Close the end of the robot's sheet hull, between floor channel and deck, and carry the battery plug. Measure from the hull's centre line and the top of the channel's floor.

- The channel is 336 mm wide outside, with lower corners bent to a 3 mm outside radius. The wall is welded to its end: the sides stop at the wall's inner face, and the floor runs on under the wall, to 5 mm outside.
- The deck's underside is 159.5 mm up. Eight M4 screws come down through it, 16 mm inside the wall's outer face, evenly spaced from 270 mm left to 270 mm right. They need threads.
- The side skins' flanges under the deck start 280 mm out.
- A tyre turns on each side, from 175 mm out. At this wall it reaches 80 mm up.
- The plug sits outside, on the centre line, 98 mm up. It is 66 mm wide and 15.5 mm deep, with two M4 threads 54 mm apart and a 16 mm opening between them for its lead. A battery presses it down with 40 N.

Rain and mud reach the outside. We need 40 a year.

The wall mainly closes a gap, so I use 1.2 mm 5052-H32 aluminium, laser-cut and bent once. It can be welded to the hull and coated with it.

The lower part is as wide as the channel, 336 mm, and its bottom corners are cut back for the channel's bends. From 93.5 mm up it widens, above the tyres, to 560 mm. There it just fits between the side skins' flanges.

The top bends inward to a 32 mm flange under the deck. The screws fall on its middle, in eight 5.4 mm holes for pressed-in M4 nuts, since 1.2 mm is too thin to tap.

The plug gets two 4.5 mm holes and the 16 mm opening. At worst 40 N acts 15.5 mm out, which is 620 N mm. Across the plug's width, less the three holes, 41 mm of sheet remains: 620 / (41 x 1.2² / 6) = 63 MPa, well within this alloy.

CAD program (CadQuery, mm):

```python
"""End wall. x runs outward from the hull's middle, y = 0 is its centre line, and z runs up from the ground.
The top of the channel's floor is at z = 239.5, and the wall's outer face at x = 742."""

import math
import cadquery as cq

SIDES = (1, -1)


def row(first, last, count):
    return [first + (last - first) * k / (count - 1) for k in range(count)]


CLEAR = {2: 2.4, 3: 3.4, 4: 4.5, 5: 5.5, 6: 6.6, 8: 9}
CLINCH = {4: (5.4, 7.9, 2), 5: (6.4, 8.7, 2), 6: (8.7, 11, 4)}  # shank, body, height
SHEET, SKIN = 1.5, 1.2  # the sheet that bears the loads, and the sheet that only closes the hull or holds a crate; every bend has an inside radius of one thickness
SETBACK = 2 * SHEET
HALF_WIDTH = 312
SILL_Z, DECK_Z = 249, 399
DECK_END_X = 742
KNEE_Z = 333
LIP = 32
FLOOR_Z = 238
TUB_HALF = 168
DECK_SCREWS = [(726, y) for y in row(-270, 270, 8)]
TERMINAL_Y, TERMINAL, TERMINAL_SCREWS, TERMINAL_LEAD = 114, (66, 28, 14.5), 54, 16
PLUG_H = 20
PLUG_GAP = 3
PLUG_Z = SILL_Z + SHEET + TERMINAL_Y - TERMINAL[1] / 2 - PLUG_GAP - PLUG_H / 2


def both_sides(half):
    """A symmetric outline from its half at +x."""
    return half + [(-x, y) for x, y in half[::-1]]


top, wing = DECK_Z - 2 * SKIN, HALF_WIDTH - LIP
bend_x = DECK_END_X - 2 * SKIN
diagonal = math.sqrt(0.5)

outer_face = cq.Workplane("YZ", origin=(DECK_END_X, 0, 0))
deck_face = cq.Workplane("XY", origin=(0, 0, DECK_Z))

web = (
    outer_face
    .polyline(both_sides([
        (TUB_HALF - SETBACK, FLOOR_Z + SHEET),
        (TUB_HALF, FLOOR_Z + 2 * SETBACK),
        (TUB_HALF, KNEE_Z),
        (wing, KNEE_Z + 20),
        (wing, top),
    ]))
    .close()
    .extrude(-SKIN)
)

# the bend and the lip under the deck
flange = (
    cq.Workplane("XZ")
    .moveTo(DECK_END_X - SKIN, top)
    .lineTo(DECK_END_X, top)
    .threePointArc((bend_x + 2 * SKIN * diagonal, top + 2 * SKIN * diagonal), (bend_x, DECK_Z))
    .lineTo(DECK_END_X - LIP, DECK_Z)
    .lineTo(DECK_END_X - LIP, DECK_Z - SKIN)
    .lineTo(bend_x, DECK_Z - SKIN)
    .threePointArc((bend_x + SKIN * diagonal, top + SKIN * diagonal), (DECK_END_X - SKIN, top))
    .close()
    .extrude(wing, both=True)
)

wall = (
    web.union(flange)
    .copyWorkplane(deck_face)
    .pushPoints(DECK_SCREWS)
    .hole(CLINCH[4][0], 2 * SKIN)
    .copyWorkplane(outer_face)
    .pushPoints([(s * TERMINAL_SCREWS / 2, PLUG_Z) for s in SIDES])
    .hole(CLEAR[4], 2 * SKIN)
    .copyWorkplane(outer_face)
    .pushPoints([(0, PLUG_Z)])
    .hole(TERMINAL_LEAD, 2 * SKIN)
)

result = wall
```
